Two of these run fore and aft in the belly of a 7 kg research drone and carry its batteries and electronics. Measured from the front end, each passes through 3 mm plywood frames that start at 0, 81, 195, 330, 405 and 497 mm, and it ends flush with the last. The frames can give it a notch about 10 mm square. A battery tray is bonded on top from 3 to 152 mm. A second tray, 2 mm thick, must come off again; its 2.5 x 10 mm screws stand at 159 and 432 mm. A belly landing at 10 g puts up to 118 N on each rail, and the launch pulls about 80 N along it. Ten are needed a year, for use down to -15 °C.

This is a straight beam that must take both glue and wood screws, so I saw it from a 10 x 10 mm spruce strip, 500 mm long. It fills the frames' notches and reaches from the front of the first frame to the back of the last.

The longest free stretch is 132 mm, between the third and fourth frames. Even with all 118 N in its middle the moment is 118 x 0.132 / 4 = 3.9 N m. A section weakened by a screw hole has 142 mm³, which gives 27 MPa; clear spruce bears about twice that.

Two 1.5 mm pilot holes go right through at 159 and 432 mm, so that the screws don't split the strip. Each screw reaches about 8 mm into the wood and holds some 40 N sideways at the launch.

The model, in CadQuery:

```python
"""Rail. X runs aft from the drone's nose, and the rail's front end is at X = 400; Z is up, and the rail's top is at Z = 90."""

import cadquery as cq

PLY = 3
BULKHEAD_X = (400, 730, 897, 1167)  # front faces
RAIL = 10
DECK_Z = 90
TRAY_SCREW_X = (559, 832)
PILOT = 1.5

length = BULKHEAD_X[2] + PLY - BULKHEAD_X[0]

result = (
    cq.Workplane("XY", origin=(BULKHEAD_X[0], 0, DECK_Z - RAIL))
    .box(length, RAIL, RAIL, centered=(False, True, False))
    .faces(">Z")
    .workplane(origin=(0, 0, DECK_Z))
    .pushPoints([(x, 0) for x in TRAY_SCREW_X])
    .hole(PILOT)
)
```
